Please draw the inside half of a corner joint for a desktop machine's case. Two 6 mm walls meet at 120 degrees. A matching piece outside clamps them to yours with four M3 screws.

Datum: the upright line where the walls' inner faces meet. The screws pass through each wall 8.4 mm from that line, 12.5 mm above and below the joint's middle, and reach 5 mm past the inner face. They are turned from outside, where nobody can hold a nut within.

A cable loom, 12 mm thick, runs up the corner on its bisector, 13.8 mm from the datum line. That leaves 5.9 mm between it and each wall, just where the screws come through. It must not chafe.

Allow 50 N trying to open the corner when the machine is tipped. Indoor use; 120 a year.

The loom decides the thickness. At 5 mm the bracket leaves it 0.9 mm, and nothing may stand proud. The nuts therefore sit in hexagonal pockets 2.4 deep, flush with the inner face, and 2.6 mm of plastic remains under each. The pockets also keep the nuts from turning while the screws are turned from outside. They do not keep them in: they are open inward and 0.3 mm wider than the nuts, so a screw's tip could push a loose nut out. Each nut is therefore glued into its pocket with a drop of superglue gel on its flats, kept off the thread, and the glue sets before the bracket goes into the case. Gel fills the 0.15 mm at each flat, which thin superglue may not. It has to hold until the screw's head seats, because a push on the screw still reaches the nut while the thread runs in, over the last 2.4 mm; from then on the screw draws the nut against the pocket's floor.

It is printed in PLA, standing on its edge, so that the layers run round the corner and the opening load does not part them. 50 N at 8.4 mm from the corner is 0.42 N m; over a section 40 high and 5 thick that is 2.5 MPa.

Each leg is 16.4 mm long, enough to surround its nuts. The outer corner is rounded by 3 mm, to keep clear of the line where the walls meet.

CAD program (OpenSCAD, mm):

```openscad
/* Inner bracket. The origin is at the joint's middle, where the walls' outer faces would meet; z is up, and the brief's datum line stands at x = -6.93. */

$fn = 96;

M3_HOLE = 3.4;
M3_NUT = [5.5, 2.4];  // ISO 4032: across flats, height
NUT_PLAY = 0.3;
SHEET = 6;
OUTER = 214.5;  // centre to the panels' outer faces
INNER = OUTER - SHEET;
CORNER_R = OUTER / cos(30);
BRACKET_H = 40;
BRACKET_T = 5;
BRACKET_END = 104;
BRACKET_U = 112;
BRACKET_PITCH = 25;
BRACKET_R = 3;  // rounded corners
eps = 0.01;

function turned(p, angle) = [
    p[0] * cos(angle) - p[1] * sin(angle),
    p[0] * sin(angle) + p[1] * cos(angle)
];

// A point of the strip's plan, at distance a from the centre and u along the panel.
function strip_point(side, a, u) = turned([a, -side * u], side * 30) - [CORNER_R, 0];

// Hexagonal pocket for an ISO 4032 or ISO 10511 nut, from z = 0 up.
module nut_pocket(nut, depth) {
    translate([0, 0, -eps])
        cylinder(r = (nut[0] + NUT_PLAY) / 2 / cos(30), h = depth + eps, $fn = 6);
}

// A panel's outer face seen from the corner on the +x axis: x along it, y up, z outward.
module side_face() {
    translate([-CORNER_R, 0, 0])
        rotate(60)
            translate([0, -OUTER, 0])
                rotate([90, 0, 0])
                    children();
}

// The plan of a 120 degree strip between two distances from the centre, about the frame's outer corner.
module corner_strip(near, far, end, r) {
    arc_x = (far - r) / cos(30) - CORNER_R;
    polygon(concat(
        [
            [near / cos(30) - CORNER_R, 0],
            strip_point(-1, near, end),
            strip_point(-1, far, end)
        ],
        [for (i = [0:16]) let (a = -30 + i * 60 / 16) [arc_x + r * cos(a), r * sin(a)]],
        [
            strip_point(1, far, end),
            strip_point(1, near, end)
        ]
    ));
}

// What a rounded corner at the origin leaves outside, through the wall's thickness.
module corner_cut(r) {
    translate([0, 0, -eps])
        linear_extrude(BRACKET_T + 2 * eps)
            difference() {
                translate([-eps, -eps]) square(r + eps);
                translate([r, r]) circle(r);
            }
}

module inner_bracket() {
    difference() {
        translate([0, 0, -BRACKET_H / 2])
            linear_extrude(BRACKET_H)
                corner_strip(INNER - BRACKET_T, INNER, BRACKET_END, BRACKET_R);

        for (side = [0, 1])
            mirror([0, side, 0])
                side_face()
                    translate([0, 0, -SHEET - BRACKET_T]) {
                        for (top = [0, 1])
                            mirror([0, top, 0])
                                translate([BRACKET_END, -BRACKET_H / 2, 0])
                                    corner_cut(BRACKET_R);

                        for (z = [-BRACKET_PITCH / 2, BRACKET_PITCH / 2])
                            translate([BRACKET_U, z, 0])
                                rotate(30) {
                                    translate([0, 0, -eps])
                                        cylinder(d = M3_HOLE, h = BRACKET_T + 2 * eps);
                                    nut_pocket(M3_NUT, M3_NUT[1]);  // the nut is glued in, flush
                                }
                    }
    }
}

inner_bracket();
```
